Design a folding blade for a drone's two-bladed propeller that turns clockwise seen from above.

- The pivot is 34 mm from the rotor's axis: a steel sleeve 9.97 mm outside, between washers 22 mm across that leave 10 mm of height for the blade.
- A post on the hub, 22 mm wide, ends 13.1 mm from the pivot. Its corners must stop the blade at 100° of fold either way.
- The tip may reach 400 mm from the rotor's axis.
- Two blades lift 109 N at 3600 rpm in hover and 185 N at 4650 rpm.
- The pull at 4650 rpm should stay near 2.2 kN, which is what the hub can take.
- Blades get knocked and are replaced in the field, so they must be cheap and alike in weight. 2,400 a year.
- Rain, spray and sun, -15 to 45 °C.

Cheap blades of equal weight at 2,400 a year mean injection moulding, here in glass-filled nylon, PA6-GF30.

The root is 22 mm wide and 10 mm thick with a round end, so it swings past the hub's post until its flank meets a corner at 100°. A 10.2 mm bore runs on the sleeve. Across it 118 mm² remain, and 2.2 kN gives 19 MPa. Three grooves from below core the thick root, which would otherwise sink as it cools.

The blade ends 338 mm from the pivot. Its chord is widest, 48 mm, at 91 mm out and narrows to 23 mm at the tip, which keeps mass and pull down. Pitch falls from 22.5° to 11° over that length, as the speed of the air rises. The blade also climbs slightly toward its tip, so that the pull offsets part of the lift's bending at the root. Edges are left 0.8 mm thick, which the mould can fill.

The part in CadQuery (millimetres):

```python
"""Blade CW."""

import math
import cadquery as cq

PIVOT_D = 10
ROOT_W, ROOT_T, ROOT_L = 22, 10, 20
ROOT_CORES, ROOT_CORE_END, ROOT_CORE_W, ROOT_CORE_Z = [(4, -6.5), (8, 0), (4, 6.5)], 33, 2.5, 1  # three grooves core the thick root from below
BLADE_LEAD, BLADE_EDGE = ROOT_W / 2, 0.8  # blunt edges
BLADE_ROWS = [(ROOT_L, ROOT_W, 0, 0, 0, 0, ROOT_T), (34, 27, 8, 2, 0.6, 0.4, 4.8), (50, 33, 16, 4.8, 2, 1, 2.8),
              (91, 48, 22.5, 9.5, 4.2, 1, BLADE_EDGE), (215, 36, 15, 9, 2.2, 0.2, BLADE_EDGE), (338, 23, 11, 8.5, 1, 0.1, BLADE_EDGE)]


def tan(degrees):
    return math.tan(math.radians(degrees))


def blade_section(x, chord, pitch, rise, over, under, edge):
    """An aerofoil across x, with its leading edge at +y; its blunt edges are drafted from the chord."""
    def at(along, up):
        return cq.Vector(x, BLADE_LEAD - along, rise + up - along * tan(pitch))

    def skin(way, thick):
        shape, inset = ((0, 0), (0.04, 0.5), (0.15, 0.88), (0.33, 1), (0.6, 0.8), (0.82, 0.45), (1, 0)), edge / 2 * tan(1)
        return [at(inset + s * (chord - 2 * inset), way * (edge / 2 + t * thick)) for s, t in shape]

    steps, edges = [0, 0.1, 0.23, 0.4, 0.63, 0.83, 1], []
    for points in (skin(1, over), skin(-1, under)):
        edges += [cq.Edge.makeLine(at(0, 0), points[0]), cq.Edge.makeSpline(points, parameters=steps), cq.Edge.makeLine(points[-1], at(chord, 0))]
    return cq.Wire.assembleEdges(edges)


def root_cores():
    cores = cq.Workplane("XY", origin=(0, 0, ROOT_CORE_Z))
    for start, y in ROOT_CORES:
        cores = cores.moveTo((start + ROOT_CORE_END) / 2, y).slot2D(ROOT_CORE_END - start, ROOT_CORE_W)
    return cores.extrude(-ROOT_T, taper=-1)


def make_blade_ccw():
    """Origin on the pivot, in the middle of the root."""
    root = (
        cq.Workplane("XY")
        .moveTo(0, ROOT_W / 2)
        .lineTo(ROOT_L + 1, ROOT_W / 2)
        .lineTo(ROOT_L + 1, -ROOT_W / 2)
        .lineTo(0, -ROOT_W / 2)
        .threePointArc((-ROOT_W / 2, 0), (0, ROOT_W / 2))
        .close()
        .extrude(ROOT_T / 2, both=True, taper=1)
    )
    beyond_root = cq.Workplane("YZ", origin=(ROOT_L, 0, 0)).rect(2 * ROOT_W, 2 * ROOT_W).extrude(ROOT_W)
    aerofoil = cq.Solid.makeLoft([blade_section(*row) for row in BLADE_ROWS], True)
    pivot = cq.Workplane("XY").circle(PIVOT_D / 2 + 0.1).extrude(ROOT_T, both=True)
    return root.cut(beyond_root).union(cq.Workplane(obj=aerofoil)).cut(pivot).cut(root_cores())


result = make_blade_ccw().mirror("XZ")
```
